Slag and scale must not get into the ends of a hollow aluminium track bed, 330 mm wide and 24 mm high, that lies flat on a cutting table. Measured from the middle of the width and up from the table, the bed's end has M5 threads, 12 mm deep, at ±112.5 mm and 7 mm up. At ±154 mm it has T-slots, open below, 14.5 mm wide and reaching 10.5 mm up; the customer slides bolts into these from the end, so they have to stay free. The part carries no load beyond knocks in transport, and may add no more than 10 mm to the bed's length. Each machine has two, 600 a year.

This is a flat lid, so I laser-cut it from 2 mm DC01 and powder coat it. Steel takes knocks and hot slag better than a plastic cap, which would also need a mould. With the 5 mm heads of two M5 screws it adds 7 mm to the bed.

The plate is as wide as the bed but only 23 mm high. It sits 0.5 mm inside the bed at top and bottom, and its 6 mm holes let it shift by just that much on M5 screws, so pushed straight down it only comes level with the bed's underside. Tilted, with one hole 0.5 mm up and the other 0.5 mm down, it drops 0.5 x 165 / 112.5 = 0.73 mm at one end and stands 0.2 mm below the bed. So the screws are tightened with the bed on a flat bench that reaches under the plate; then it can't lift the bed off the table.

Two notches, open at the bottom, are 15 mm wide and reach 11 mm up. With the plate centred, they clear the T-slots by 0.25 mm at each side and 0.5 mm above, so a bolt head slides in without catching. Shifted 0.5 mm sideways, the plate would cover 0.25 mm of each slot, so its ends are set flush with the bed's sides before the screws are tightened. The plate is symmetrical and fits either end.

CAD program (build123d, mm):

```python
"""Track end plate."""

from build123d import *

BED_W = 330
BED_H = 24
BED_SLOT_X = 154
SLOT_W = 14.5
RAIL_X = 112.5
END_PLATE_T = 2
BED_PORTS = [(-RAIL_X, 7), (RAIL_X, 7)]

with BuildPart() as plate:
    with BuildSketch():
        with Locations((0, BED_H / 2)):
            RectangleRounded(BED_W, BED_H - 1, 2)
        with Locations(*BED_PORTS):
            Circle(3, mode=Mode.SUBTRACT)
        with Locations((-BED_SLOT_X, 0), (BED_SLOT_X, 0)):
            RectangleRounded(SLOT_W + 0.5, 22, 1, mode=Mode.SUBTRACT)  # the T-bolts slide in here
    extrude(amount=END_PLATE_T)

result = plate.part
```
